Inside the aluminium wrist housing of a prosthetic arm, a steel latch ring slides sideways by 1.8 mm to lock or free the hand, and this piece keeps it from moving backwards. From the housing's rear end, which a circuit board closes, the bore is 42.6 mm and the latch ring's rear face stands 6.0 mm in; the ring is 39 mm outside and 31 mm inside, sits 1.8 mm off centre when locked, and the hand's 29.7 mm plug passes through it to within 3 mm of the board. Pushing the hand home presses the ring back with some 10 N, the arm is used from 0 to 40 °C, and one is needed in each of 200 arms a year.

Ten newtons need no screws or threads, only a ring that stays where it is pressed. I turn it from acetal, on which the steel latch slides without grease.

It is 5.8 mm long: flush with the housing's end, where the board backs it up, and 0.2 mm short of the latch, which must move freely. The outside is 0.18 mm larger than the bore. Acetal shrinks more than aluminium, and 20 K of cooling costs about 0.07 mm over this diameter, so the ring is still tight at 0 °C.

The bore lies between two limits. It must clear the 29.7 mm plug, and it must stay under the latch ring's inward side, whose outer edge is only 17.7 mm from the centre when locked. At 32 mm it leaves more than 1 mm round the plug and, past the chamfer, 1.3 mm of support. All four edges have 0.4 mm chamfers, so either end can go in first.

The model, in FreeCAD:

```python
"""Latch keeper. z runs along the wrist's axis toward the hand; the housing's rear end lies at z = -42."""

import FreeCAD as App
import Part
from FreeCAD import Vector

HOUSING_END = -42
HOUSING_ROOM = 42.6
REAR_BUSH = (30, -31, -25.5)
ACETAL_PRESS = 0.18
CATCH_T = 5
CATCH_PLAY = 0.1
CATCH_Y = REAR_BUSH[1] - CATCH_T / 2
CATCH_GROOVE = (CATCH_Y - CATCH_T / 2 - 2 * CATCH_PLAY, REAR_BUSH[1] + 3 * CATCH_PLAY)
KEEPER = (32, HOUSING_END, CATCH_GROOVE[0])  # bore, rear and front face


def sleeve(seat_d, bore_d, rear, front):
    """An acetal ring that is pressed into the housing, with a lead-in on every edge."""
    r, out, edge = bore_d / 2, (seat_d + ACETAL_PRESS) / 2, 0.4
    base = Vector(0, 0, rear)
    ring = Part.makeCylinder(out, front - rear, base).cut(Part.makeCylinder(r, front - rear, base))
    return ring.makeChamfer(edge, [e for e in ring.Edges if isinstance(e.Curve, Part.Circle)])


result = sleeve(HOUSING_ROOM, *KEEPER)
Part.show(result)
```
